An upright chamber treats ultrapure water with UV light of 185 and 254 nm. You design its lower end, where the water enters.

Heights count from the inlet's axis. The chamber's tube is stainless steel 316, 50 mm outside with a 1.5 mm wall, and begins 15 mm above. The inlet is a push-fit elbow with a G1/4 stem 9 mm long, which seals with an O-ring on a flat face and is 19.6 mm across its corners.

The lamp stands in a quartz sleeve, 23 mm across, on the chamber's axis. The sleeve's round end reaches 9 mm below the inlet's axis. It must never touch metal, and rests on a rubber ring of 8 mm bore and 3 mm cord.

An earth wire with an M4 ring terminal is to be attached from below. The pressure is 4 bar, at 5 to 45 °C. Numbers: one per system, 400 a year.

UV light would attack a plastic end, and the tube is stainless steel 316, so the foot is turned from the same steel, welded on and passivated.

A step 46.8 mm wide and 3 mm long enters the tube's 47 mm bore and centres it for welding. The outside then runs on at 50 mm.

The bore is 30 mm, which leaves 3.5 mm for water all round the sleeve. The elbow's stem goes 1.2 mm into that gap and stays 2.3 mm from the quartz.

In the floor a recess, 14 mm wide and 1.4 mm deep, keeps the rubber ring in the middle. The ring stands 1.6 mm out of it, and the sleeve's tip hangs 1.4 mm above the steel.

The elbow's O-ring can't seal on a round wall. A flat 20 mm wide is therefore cut 2.2 mm deep; at less than 2.1 mm it wouldn't be complete.

The floor is 6 mm thick. The earth screw's M4 hole is blind and lies 20 mm off the axis, with 3 mm of steel toward the bore and toward the outside.

CAD program (CadQuery, mm):

```python
"""UV foot."""

import cadquery as cq

G14 = 13.16
SPOT_D = 20
UV_SPOT = 2.2
UV_D = 50
UV_T = 1.5
UV_END = 15
UV_BORE = 30
UV_FLOOR = -9
UV_SPIGOT = UV_D - 2 * UV_T - 0.2
UV_FOOT = [(UV_D - 2, -UV_END), (UV_D, 1 - UV_END), (UV_D, UV_END), (UV_SPIGOT, UV_END), (UV_SPIGOT, UV_END + 3)]
UV_SEAT = (14, 1.4)  # recess for the ring that the sleeve stands on
UV_BOND = (20, 9)


def turned(*outline):
    """A round body about z, from its (diameter, z) outline."""
    points = [(0, outline[0][1]), *[(d / 2, z) for d, z in outline], (0, outline[-1][1])]
    return cq.Workplane("XZ").polyline(points).close().revolve(360, (0, 0), (0, 1))


def side_port(d, spot):
    """G1/4 in the wall of a vessel, with its spot face."""
    bore = cq.Workplane("YZ").circle(G14 / 2).extrude(-d / 2)
    face = cq.Workplane("YZ").workplane(offset=spot - d / 2).circle(SPOT_D / 2).extrude(-d / 2)
    return bore.union(face)


bore = cq.Workplane("XY", origin=(0, 0, UV_FLOOR)).circle(UV_BORE / 2).extrude(UV_D - UV_FLOOR)
seat = cq.Workplane("XY", origin=(0, 0, UV_FLOOR - UV_SEAT[1])).circle(UV_SEAT[0] / 2).extrude(-UV_FLOOR + UV_SEAT[1])
bond = turned((4, 0), (4, UV_BOND[1]), (3.3, UV_BOND[1]), (3.3, UV_BOND[1] + 2)).translate((0, UV_BOND[0], -UV_END))

result = (
    turned(*UV_FOOT)
    .cut(bore)
    .cut(seat)
    .cut(side_port(UV_D, UV_SPOT))
    .cut(bond)
)
```
